- Carries the left shoe and passes its load to the ankle joint.
- Datum: on the floor below the ankle fork's outer face, taken at the ankle axis. X outward, Y rearward, Z up. Ankle axis at Z 85.
- Fork face: Y ±51 from 51 to 38 mm below the axis and Y ±24 above that, leaning 4° outward toward the top. M6 screws sit on the axis and 44 mm below it, at Y ±10 and ±26.
- A spring and a buffer work beside the fork's narrow part, at Y ±36. This part covers them on the outside, over Y ±51 and up to Z 100, to keep fingers out.
- Shoe: centred on X −80, heel up to 85 mm wide, its back at Y 62. Under it lies an insole 71 mm wide, 6 mm high with its tape. The inner ankle needs a padded support up to about Z 95.
- A 4 mm sole goes underneath.
- Heel cup: two M4 screws from below, at X −97 and −63, Y 68.
- Two 38 mm straps cross at Y −76 and −135, fixed outside and turned back inside, at Z 38.
- Load: 64 N·m about the ankle, from the toe; and 1,210 N from the floor, at every step, as wearer and robot stand on this foot. 60 a year.

A thin tread with upright sides is a folded sheet. I choose 4 mm 7075-T6, laser-cut and bent to a 20 mm inside radius, five times the thickness. This alloy cracks in tight bends: in T6, handbooks ask for about six times, 24 mm. So the sheet is bent annealed, hardened to T6 afterwards, and trued straight after the quench.

- **Tread:** 268 mm long, and 91.5 mm wide between the bends.
- **Rims:** on a flat tread, 64 N·m would let the toe sink by more than 8 mm. Rims up to Z 48 run forward to Y −163. The outer one alone, 44 mm of height, gives 1,290 mm³, so it sees about 50 MPa.
- **Outer tab:** it rises to Z 100, leans 4° with the fork and lies on its face. Five 6.6 mm holes take the M6 screws. The 1,210 N act at the sole's middle, 68 mm inside the tab, and bend it with 82 N·m just below the fork. Over the fork's 102 mm it has 272 mm³, so it sees about 300 MPa, against a yield of about 500. This is what calls for 7075 in T6. But this load comes and goes at every step, and over many millions of steps 7075-T6 bears only about 250 MPa of that kind. So 4 mm, as drawn, is too thin: the sheet must be 5 mm, which gives the tab 425 mm³ and about 190 MPa.
- **Inner blade:** 44 mm wide and also up to Z 100, it backs the ankle's pad.
- **Straps:** rivet holes outside, 40 × 5 mm slots inside.
- The heel cup's holes are countersunk below, so that the sole lies flat.

The model, in FreeCAD:

```python
"""Footplate left."""

import math
import FreeCAD as App
import Part
from FreeCAD import Vector

LEAN = 4
ANKLE_HEIGHT = 85
CALF_STRAP_W = 38
RIVET_HOLE = 4.2
RIVET_PAIR = (-9, 9)
FORK_W = 102
FORK_SCREWS = [(44, s * y) for y in (10, 26) for s in (1, -1)]
SOLE_T, FOOT_T, FOOT_W, HEEL, TOE, FOOT_BEND = 4, 4, 134, 78, -190, 22
SHOE_X = -80  # the shoe's middle, from the fork's outer face
FOOT_STRAPS = {"Instep strap": -76, "Toe strap": -135}  # place along the foot
FOOT_RIVET_Z, FOOT_SLOT_H, FOOT_RIM, RIM_FRONT, FOOT_TAB, BLADE_TOP, BLADE_W = 38, 5, 48, -163, 100, 100, 44
HEEL_CUP_SCREWS = [(-17, 68), (17, 68)]


def ribbon(start, corner, end, radius, thickness):
    """The section of a sheet that follows a course with one bend."""
    a, b = (start - corner).normalize(), (end - corner).normalize()
    half_angle = a.getAngle(b) / 2
    middle = (a + b).normalize()
    centre = corner + middle * (radius / math.sin(half_angle))
    setback = radius / math.tan(half_angle)
    u = (corner + a * setback - centre).normalize()
    v = (corner + b * setback - centre).normalize()

    def line_points(aside):
        r = radius + aside
        return start + u * aside, centre + u * r, centre - middle * r, centre + v * r, end + v * aside

    s1, p1, m1, q1, e1 = line_points(thickness / 2)
    s2, p2, m2, q2, e2 = line_points(-thickness / 2)
    curves = [
        Part.LineSegment(s1, p1),
        Part.Arc(p1, m1, q1),
        Part.LineSegment(q1, e1),
        Part.LineSegment(e1, e2),
        Part.LineSegment(e2, q2),
        Part.Arc(q2, m2, p2),
        Part.LineSegment(p2, s2),
        Part.LineSegment(s2, s1),
    ]
    return Part.Face(Part.Wire([c.toShape() for c in curves]))


def outer_flange(z):
    """A point in the middle of the footplate's outer flange, which leans with the leg. X is outward from the fork's face at the ankle, Z up from the floor."""
    lean = math.radians(LEAN)
    return Vector((z - ANKLE_HEIGHT) * math.tan(lean) + FOOT_T / 2 / math.cos(lean), 0, z)


FOOT_Z = SOLE_T + FOOT_T / 2
FOOT_OUT = outer_flange(FOOT_Z).x
FOOT_IN = FOOT_OUT - FOOT_W
TREAD_IN = FOOT_IN + FOOT_BEND
TREAD_OUT = FOOT_OUT - FOOT_BEND * math.tan(math.radians(90 - LEAN) / 2)
TREAD_X, TREAD_W = (TREAD_IN + TREAD_OUT) / 2, TREAD_OUT - TREAD_IN

tread = Part.makeBox(TREAD_W, HEEL - TOE, FOOT_T, Vector(TREAD_IN, TOE, SOLE_T))
tread = tread.makeFillet(24, [e for e in tread.Edges if abs(e.Length - FOOT_T) < 0.01])

middle = Vector(TREAD_X, 0, FOOT_Z)
flanges = []
for front, top in ((-FORK_W / 2, FOOT_TAB), (RIM_FRONT, FOOT_RIM)):  # the outer rim carries the toe load back to the ankle
    section = ribbon(middle, Vector(FOOT_OUT, 0, FOOT_Z), outer_flange(top), FOOT_BEND, FOOT_T)
    section.translate(Vector(0, front, 0))
    flanges.append(section.extrude(Vector(0, FORK_W / 2 - front, 0)))
for front, top in ((-BLADE_W / 2, BLADE_TOP), (RIM_FRONT, FOOT_RIM)):
    section = ribbon(middle, Vector(FOOT_IN, 0, FOOT_Z), Vector(FOOT_IN, 0, top), FOOT_BEND, FOOT_T)
    section.translate(Vector(0, front, 0))
    flanges.append(section.extrude(Vector(0, BLADE_W / 2 - front, 0)))

plate = tread.multiFuse(flanges).removeSplitter()
plate = plate.makeFillet(7, [e for e in plate.Edges if abs(e.Length - FOOT_T) < 0.01 and e.CenterOfMass.z > FOOT_RIVET_Z])

cuts = []

# The fork's face at the ankle, with Z outward and X down the leg
fork = App.Placement(Vector(0, 0, ANKLE_HEIGHT), App.Rotation(Vector(0, 1, 0), 90 + LEAN))
outward = fork.Rotation.multVec(Vector(0, 0, 1))
for x, y in [(0, 0), *FORK_SCREWS]:
    cuts.append(Part.makeCylinder(6.6 / 2, FOOT_T, fork.multVec(Vector(x, y, 0)), outward))

for y in FOOT_STRAPS.values():
    # a strap's rivets on the outer flange
    for at in RIVET_PAIR:
        base = outer_flange(FOOT_RIVET_Z) + Vector(0, y + at, 0) - outward * FOOT_T
        cuts.append(Part.makeCylinder(RIVET_HOLE / 2, 2 * FOOT_T, base, outward))
    # each strap turns back through a slot
    slot_w = CALF_STRAP_W + 2
    slot = Part.makeBox(2 * FOOT_T, slot_w, FOOT_SLOT_H,
                        Vector(FOOT_IN - FOOT_T, y - slot_w / 2, FOOT_RIVET_Z - FOOT_SLOT_H / 2))
    cuts.append(slot.makeFillet(1, [e for e in slot.Edges if abs(e.Length - 2 * FOOT_T) < 0.01]))

# heel cup screws, countersunk from below
for x, y in HEEL_CUP_SCREWS:
    base = Vector(SHOE_X + x, y, SOLE_T)
    cuts.append(Part.makeCylinder(4.5 / 2, FOOT_T, base))
    cuts.append(Part.makeCone(8.96 / 2, 4.5 / 2, (8.96 - 4.5) / 2, base))

for tool in cuts:
    plate = plate.cut(tool)

result = plate.removeSplitter()
Part.show(result)
```
